- Job: the end fitting of an above-knee prosthetic socket. The clinic laminates the socket over it, and the leg is screwed to its underside.
- Datum: the underside, z = 0, on the centre line.
- Below: a flat lock block, 46 mm square, with a centring recess 16 mm wide and 2 mm deep. Four M6 screws come up on a 36 mm square and end at z = 11.
- Through the centre: a 7 mm liner pin, which the wearer steps in blind. Its 16 mm collar comes to rest at z = 11.5.
- Load: 1,470 N down and 205 N m of bending, plus twist in walking. It must neither turn in the laminate nor pull out.
- Sweat and damp. Every gram is carried all day.
- 1,500 a year.

Bending loads the screws most. Tipping over the block's edge, the far pair stands 41 mm away and the near pair 5 mm, so each far screw pulls with about 2.5 kN. Full-depth M6 threads in 7075 aluminium take that, so steel would only add mass.

The body is a 62 mm disc, turned from bar. A groove 4 mm wide and 1.2 mm deep round its edge lets the laminate be tied in against pulling out. Four milled scallops, 7.5 mm deep, key it against turning. They stop at 9 mm height, so the top stays round.

A ring between 18 and 41 mm diameter is hollowed 9 mm deep from below. It leaves a 2.5 mm roof and about 2 mm beside each thread.

The 15.85 mm spigot is 1.7 mm long and so clears the recess's floor. The 7.2 mm pin hole opens in a 2 mm chamfer that guides the pin in. A thin rim stands 4 mm above the top face. Anodising protects it from sweat.

CAD program (CadQuery, mm):

```python
"""Socket anchor. The socket is laminated over it, tied into its groove, and keyed against turning by its scallops."""

import cadquery as cq

EDGE = 0.5  # usual chamfer
FOUR_HOLE = 36
ANCHOR_D, ANCHOR_H, ANCHOR_RIM = 62, 11.5, 4
ANCHOR_PILOT_D, ANCHOR_PILOT_H = 16, 2
ANCHOR_HOLLOW = (41, 18, 9)  # a ring in its underside: diameters and depth
ANCHOR_KEY_R, ANCHOR_KEY_DEPTH = 13, 7.5  # four scallops
PIN_D = 7

ANCHOR_KEY_X = ANCHOR_D / 2 - ANCHOR_KEY_DEPTH + ANCHOR_KEY_R


def socket_anchor_blank():
    r, rim = ANCHOR_D / 2, ANCHOR_H + ANCHOR_RIM
    pilot_r, bottom = (ANCHOR_PILOT_D - 0.15) / 2, -ANCHOR_PILOT_H + 0.3
    bore_r = (PIN_D + 0.2) / 2
    points = [
        (pilot_r - EDGE, bottom),
        (pilot_r, bottom + EDGE),
        (pilot_r, 0),
        (r - 1, 0),
        (r, 1),
        (r, ANCHOR_H / 2 - 2),
        (r - 1.2, ANCHOR_H / 2 - 2),
        (r - 1.2, ANCHOR_H / 2 + 2),
        (r, ANCHOR_H / 2 + 2),
        (r, rim - EDGE),
        (r - EDGE, rim),
        (r - 1.5, rim),
        (r - 2, ANCHOR_H),
        (bore_r + 2, ANCHOR_H),
        (bore_r, ANCHOR_H - 2),
        (bore_r, bottom),
    ]
    return cq.Workplane("XZ").polyline(points).close().revolve(360, (0, 0, 0), (0, 1, 0))


od, bore, depth = ANCHOR_HOLLOW
hollow = cq.Workplane("XY").circle(od / 2).circle(bore / 2).extrude(depth)
scallops = cq.Workplane("XY").polarArray(ANCHOR_KEY_X, 0, 360, 4).circle(ANCHOR_KEY_R).extrude(depth)
four_holes = cq.Workplane("XY").rarray(FOUR_HOLE, FOUR_HOLE, 2, 2).circle(6 / 2).extrude(ANCHOR_H)

result = socket_anchor_blank().cut(hollow).cut(scallops).cut(four_holes)
```
